Design the toothed blade of the upper finger on a wooden model arm. Two other plates clamp it from both sides, and one of them turns on the finger bolt; your part is the middle layer.

Datum: the finger bolt, x to the rear, y up, jaws half open and pointing down.
- Clamping screws: M3 at (−43.5, −16.5); M2.5 at (−16.5, 4.5) and (−19.5, −4).
- Opposite jaw: its teeth run from (9.5, −40.5) to (−10, −56), its tip is near (−19.5, −70), and it turns toward yours.
- Your blade turns about 15 degrees to meet it.
- The other finger's boss, 11 mm across, turns round the finger bolt in your layer.

The jaws hold 30 g objects of 25 to 40 mm. A hard squeeze puts 8 N on the tip. One per arm, 5,000 a year.

The blade hangs from the M3 screw, and an arm runs back to the two M2.5 screws. They are 34 and 27 mm from it, so the three together hold the blade against turning when the tip is squeezed. The arm's end stays over 7 mm clear of the other finger's boss.

It is 4 mm birch plywood, laser cut, which also gives the teeth at no extra step. Eight of them, 1.2 mm deep and about 3 mm apart, face the other jaw. Below them the edge steps into a hooked tip that reaches under a round object.

The blade is about 12 mm wide at the gullets halfway down its teeth. There 8 N at 27 mm bends it with 216 N mm, or about 2 N/mm². The slot beside the lowest teeth leaves less: 5.4 mm toward the blade's back, and only 1.3 mm at the lowest gullet. The 5.4 mm alone would take 8 N at 17.5 mm, 140 N mm, with about 7 N/mm². Birch plywood bears some 30 N/mm² on edge, so the 4 mm layer is enough.

The screw holes are 3.3 and 2.9 mm. There is also a 5 by 3 mm slot beside the lowest teeth.

The model, in CadQuery:

```python
"""Upper jaw."""

import math
import cadquery as cq


def polar(radius, angle):
    return cq.Vector(radius * math.cos(math.radians(angle)), radius * math.sin(math.radians(angle)))


def heading(way):
    return math.degrees(math.atan2(way.y, way.x))


THIN = 4
HOLE = {2: 2.9, 2.5: 2.9, 3: 3.3, 4: 4.3, 5: 5.3}  # the beam cuts clean holes down to 0.7 of the thickness
UPPER_KNUCKLE = (-43.5, -16.5)
UPPER_SCREWS = [(-16.5, 4.5), (-19.5, -4)]
JAW_SLOT = (-45, -42)
TOOTH_PITCH, TOOTH_DEPTH = 3, 1.2


def outline(*corners):
    """A polygon plate; a corner with a third number is rounded to that radius."""
    plate = cq.Workplane("XY").polyline([c[:2] for c in corners]).close().extrude(THIN)
    for x, y, radius in (c for c in corners if len(c) == 3):
        plate = plate.edges(cq.selectors.NearestToPointSelector((x, y, THIN / 2))).fillet(radius)
    return plate


def around(*bosses):
    """The plate whose outline runs counter-clockwise round bosses (centre, radius)."""
    sides = []
    for (a, ra), (b, rb) in zip(bosses, bosses[1:] + bosses[:1]):
        a, b = cq.Vector(a), cq.Vector(b)
        out = polar(1, heading(b - a) - math.degrees(math.acos((ra - rb) / (b - a).Length)))
        sides.append((a + out * ra, b + out * rb))
    start = sides[0][0]
    profile = cq.Workplane("XY").moveTo(start.x, start.y)
    for (_, b), (c, _) in zip(sides, sides[1:] + sides[:1]):
        profile = profile.lineTo(b.x, b.y).tangentArcPoint((c.x, c.y), relative=False)
    return profile.close().extrude(THIN)


def teeth(start, end):
    """The corners of a row of saw teeth, whose gullets lie to the left of the run."""
    run = cq.Vector(end) - cq.Vector(start)
    count = round(run.Length / TOOTH_PITCH)
    points = [cq.Vector(start) + run * (k / 2 / count) + polar(TOOTH_DEPTH * (k % 2), heading(run) + 90)
              for k in range(2 * count + 1)]
    return [(p.x, p.y) for p in points]


arm = around((UPPER_KNUCKLE, 6), (UPPER_SCREWS[1], 4), (UPPER_SCREWS[0], 4))
jaw = outline((-49.4, -16), (-52.5, -47.5, 2), (-46.5, -59.5, 0.6), (-43.5, -52.5), (-45, -50.5), (-39, -49, 0.6),
              *teeth((-41.5, -44), (-34.5, -21.5)), (-33, -14))

result = (
    arm.union(jaw)
    .faces(">Z").workplane(origin=(0, 0, 0))
    .pushPoints([UPPER_KNUCKLE]).hole(HOLE[3])
    .pushPoints(UPPER_SCREWS).hole(HOLE[2.5])
    .pushPoints([JAW_SLOT]).slot2D(5, 3, 85).cutThruAll()
)
```
